- Seals a service hatch under a robot that drives through puddles and is hosed down.
- Datum: the centre of the opening in the floor, 320 × 180 mm.
- The hatch plate laps the opening by 17 mm on every side.
- Ten M5 screws hold it: at x ±56.2 and ±168.5, y ±98.5, and at x ±168.5, y 0. They run through the floor into open clinch nuts above it, and go in with thread sealant.
- A steel washer, 10 mm across and 2 mm thick, lies round each screw between floor and plate. It sets the gap and takes the screw's load.
- The part is fixed to the plate and must seal again after each opening.
- Electronics lie above, so no water may creep through.
- 300 a year.

The gap is fixed at 2 mm, so the free thickness sets the squeeze. A 3 mm sheet is pressed by a third: enough to follow a powder-coated plate between screws about 112 mm apart, without bowing it much.

Closed-cell foam is needed, as open cells would soak up water and pass it on. One frame is die-cut from sheet, 354 × 214 mm outside, and has no butt joints to leak.

The band uses the whole 17 mm lap. Holes of 10.5 mm let the washers drop in with 0.25 mm of play all round. They lie in the middle of the band, which leaves 3.25 mm of foam on either side, so the seal line isn't broken at the screws. Water that gets past a screw's head can still climb its thread, which the foam doesn't touch; the sealant stops it there, and must be renewed at each opening. As the washers carry the screws' force, tightening can't crush the foam.

The part in OpenSCAD (millimetres):

```openscad
// Belly gasket.

$fn = 96;

SIDES = [-1, 1];
BELLY_SIZE = [320, 180];
BELLY_LAP = 17;
BELLY_GASKET_T = 3;
WASHER_HOLE = 10.5;
eps = 0.01;

// An opening in the floor, or with a lap its plate.
module round_opening(size, lap = 0) {
    r = max(4, lap / 2);
    offset(r = r)
        square([size[0] + 2 * (lap - r), size[1] + 2 * (lap - r)], center = true);
}

// Screws round an opening, 115 apart at most.
function plate_holes(size) =
    let (
        length = size[0] + BELLY_LAP,
        width = size[1] + BELLY_LAP,
        spans = ceil(length / 115)
    )
    concat(
        [for (k = [0 : spans], side = SIDES) [length * (k / spans - 0.5), side * width / 2]],
        [for (side = SIDES) [side * length / 2, 0]]
    );

module floor_gasket(size) {
    difference() {
        linear_extrude(BELLY_GASKET_T)
            round_opening(size, lap = BELLY_LAP);
        translate([0, 0, -eps])
            linear_extrude(BELLY_GASKET_T + 2 * eps)
                round_opening(size);
        // a washer, laid in each hole, takes the screw's load
        for (p = plate_holes(size))
            translate([p[0], p[1], -eps])
                cylinder(d = WASHER_HOLE, h = BELLY_GASKET_T + 2 * eps);
    }
}

floor_gasket(BELLY_SIZE);
```
